This piece carries an encoder's glass disc on the end of a motor shaft, up to 5,000 rpm. Take the shaft's shoulder, 7.6 across, as zero, in mm toward the rear. The shaft end behind it is 6.33 across and 16 long, with an M3 thread in its end.

The disc, 33 across, 0.6 thick, bore 10, must lie from 13.7 to 14.3, in the middle of a read head's 1.8 slot. The head comes within 8.5 of the axis. A fixed ring with a 9 mm bore ends at 6.5; a circuit board with an 8.8 mm hole lies from 20.5 to 22.1. Nothing may stand past 26.5.

Ring, head, disc and board are handled as one unit off the shaft, and end play must never bring the glass against the head then. On the shaft, the fitter has to turn the disc to any angle from behind and lock it. 3,000 a year.

The disc has to run true and at its depth, so nose, disc seat and bore are all cut in one chucking. Free-cutting brass C360 turns cleanly and needs no plating.

The front end seats on the shaft's shoulder, which puts the disc in the middle of the slot with 0.6 mm on each side. A 9.97 mm spigot centres the disc against a 15 mm flange, and it is glued there.

Off the shaft, the hub guards the glass itself. Its 8.7 mm nose runs in the ring and its 8.3 mm tail stands through the board. A step at 6.8 on one side and the flange's rear face at 20.2 on the other meet ring or board after 0.3 mm, before end play can bring the disc to the head.

The play in ring and board, 0.15 and 0.25 mm a side over a length of 21.8 mm, also lets the hub lean about 1.1°. That moves the disc's rim 0.30 mm. It also tips the step's edge 0.09 mm toward the ring, which leaves 0.21 mm of end play, so the rim moves about 0.51 mm in all, short of the 0.6 mm gap to the head. With an 8 mm tail and 0.4 mm to each stop, the hub would lean about 1.4° and the rim would move up to 0.7 mm, against the head.

The tail ends in flats 6 mm across, so a key from behind turns it to any angle. One M3 screw through the 3.4 mm hole then clamps it to the shoulder. There is no keyway to fix the angle.

The model, in build123d:

```python
"""Disc hub. A key on the tail's flats guides it onto the shaft and turns it to any angle, to phase the disc; one screw in the shaft's end then clamps it.

z = 0 is at the shaft's shoulder, and the rear is toward -z. HUB_AT is the shoulder's depth behind the motor's mounting face.
"""

import math
from build123d import *

SPIGOT_PLAY = 0.03
REAR_BEARING, REAR_BEARING_AT, WAVE_ROOM = (8, 22, 7), 69, 1.5  # 608
WALL_T = 4
WALL_AT = REAR_BEARING_AT + REAR_BEARING[2] + WAVE_ROOM
RING_AT = WALL_AT + WALL_T
RING_T = 5
HEAD_SLOT_AT, HEAD_SLOT = 6.6, 1.8
DISC_BORE = 10
DISC_T = 0.6
HUB_AT, HUB_D, HUB_BORE, HUB_BORE_DEEP, HUB_HOLE, HUB_CHAMFER = 80, 15, 6.35, 18, 3.4, 0.3  # it seats on the shaft's shoulder, which puts the disc in the middle of the head's slot
HUB_NOSE_D = 8.7
HUB_TAIL_D = 8.3  # close in the board's 8.8 hole, so that the hub leans little off the shaft
HUB_FLATS = 6
HUB_FLATS_LONG = 2.5
HUB_FLOAT = 0.3  # off the shaft, even when it leans, the hub meets ring or board before the disc, with 0.6 each side, meets the head
POST_H = 14
BOARD_T = 1.6
HEAD_AT = RING_AT + RING_T
DISC_AT = HEAD_AT + HEAD_SLOT_AT + (HEAD_SLOT - DISC_T) / 2
BOARD_AT = HEAD_AT + POST_H
HUB_END = BOARD_AT + BOARD_T + HUB_FLATS_LONG
STEP_CHAMFER = 0.2
UP = (Align.CENTER, Align.CENTER, Align.MIN)


def turned(points):
    """The half section through (radius, z) points, ready to revolve about z."""
    with BuildSketch(Plane.XZ) as half:
        with BuildLine():
            Polyline(*points, close=True)
        make_face()
    return half.sketch


def blind_hole(d, depth, thread=0, thread_depth=0):
    """A drilled hole with its 140 degree point, from z = 0 down; a thread is plain, at its major diameter."""
    mouth = [(thread / 2, 0), (thread / 2, -thread_depth), (d / 2, -thread_depth)] if thread else [(d / 2, 0)]
    with BuildPart() as hole:
        revolve(turned([(0, 0), *mouth, (d / 2, -depth), (0, -depth - d / 2 * math.tan(math.radians(20)))]), Axis.Z)
    return hole.part


def hub_outline():
    """(radius, z) along the nose that runs in the ring, the disc's spigot, the flange behind the disc, and the tail that stands through the board."""
    nose, spigot, tail = HUB_NOSE_D / 2, (DISC_BORE - SPIGOT_PLAY) / 2, HUB_TAIL_D / 2
    step, seat, collar, end = (HUB_AT - depth for depth in (HEAD_AT + HUB_FLOAT, DISC_AT + DISC_T, BOARD_AT - HUB_FLOAT, HUB_END))
    return [(nose - HUB_CHAMFER, 0), (nose, -HUB_CHAMFER), (nose, step), (spigot - STEP_CHAMFER, step), (spigot, step - STEP_CHAMFER), (spigot, seat),
            (HUB_D / 2, seat), (HUB_D / 2, collar), (tail, collar), (tail, end + HUB_CHAMFER), (tail - HUB_CHAMFER, end)]


length = HUB_END - HUB_AT
with BuildPart() as hub:
    revolve(turned([(0, -HUB_BORE / 2 - HUB_CHAMFER), (HUB_BORE / 2 + HUB_CHAMFER, 0), *hub_outline(), (0, -length)]), Axis.Z)
    add(blind_hole(HUB_BORE, HUB_BORE_DEEP), mode=Mode.SUBTRACT)
    Hole(HUB_HOLE / 2)
    with Locations((0, 0, -length)), PolarLocations((HUB_FLATS + HUB_TAIL_D) / 2, 2, 90):
        Box(HUB_TAIL_D, HUB_TAIL_D, HUB_FLATS_LONG, align=UP, mode=Mode.SUBTRACT)

result = hub.part
```
